The deck of a 1,000 kg lifting cart has a service opening of 422 × 472 mm with 12 mm corners, and this cover closes it flush. Round the opening runs a seat, 453 × 503 mm overall and 3 mm below the deck's top, with eight M3 threads at the corners and side middles of a 436 × 486 mm rectangle; the nearest item inside is the foot of a switch flag, which reaches 18 mm into the opening from one 422 mm side, 35 mm below the deck's top, and all else is at least 48 mm below it. A rack may rest its whole 1,000 kg on a 200 × 200 mm area in the middle, the cart works in dusty halls, and 100 covers are needed a year.

The seat allows only 3 mm at the rim, but 3 mm would never bear the load over the opening. So the cover is an 8 mm plate with only its rim thinned.

It is laser-cut from 5052-H32 and the rim is milled from below. The thick part, 420 × 470 mm, drops into the opening with 1 mm of play all round. The 450 × 500 mm rim leaves a 1.5 mm gap at the deck.

As a beam across 422 mm, with 9.81 kN on the middle 200 mm, the plate sees 158 MPa, against a yield of about 193 MPa. That beam would sag some 10 mm. Support on all four sides lowers this, and below the plate 27 mm is free at the flag's foot and at least 40 mm elsewhere.

Eight countersunk M3 screws only hold the cover down. Their heads sink 1.9 mm into the rim. Powder coating protects the surface.

The part in build123d (millimetres):

```python
"""Hatch. z = 0 is the underside of its thick part; its top, flush with the deck's, is at z = 8."""

from build123d import *

CLEAR = {3: 3.4, 4: 4.5, 5: 5.5, 6: 6.6, 8: 9, 10: 11}  # ISO 273 medium
SUNK = 2.24  # an ISO 10642 head, in diameters
EDGE_BREAK = 0.3  # on milled edges that a hand meets
HATCH_L = 450
HATCH_W = 500
HATCH_T = 3
HATCH_R = 3
HATCH_INSET = 7
HATCH_PLATE, HATCH_PLAY = 8, 1  # only its rim is thin: it bears the payload on 200 x 200
HATCH_SCREWS = [(i * (HATCH_L / 2 - HATCH_INSET), j * (HATCH_W / 2 - HATCH_INSET)) for i in (-1, 0, 1) for j in (-1, 0, 1) if i or j]
OPENING_L, OPENING_W, OPENING_R = 422, 472, 12
HATCH_PLUG = (OPENING_L - 2 * HATCH_PLAY, OPENING_W - 2 * HATCH_PLAY, OPENING_R - HATCH_PLAY)

with BuildPart() as hatch:
    with BuildSketch(Plane.XY.offset(HATCH_PLATE)):
        RectangleRounded(HATCH_L, HATCH_W, HATCH_R)
    extrude(amount=-HATCH_T)
    with BuildSketch():
        RectangleRounded(*HATCH_PLUG)
    extrude(amount=HATCH_PLATE - HATCH_T)
    chamfer([edge for face in hatch.faces().filter_by(Plane.XY) for edge in face.outer_wire().edges()], EDGE_BREAK)
    with Locations(*[(x, y, HATCH_PLATE) for x, y in HATCH_SCREWS]):
        CounterSinkHole(CLEAR[3] / 2, SUNK * 1.5, counter_sink_angle=90)

result = hatch.part
```
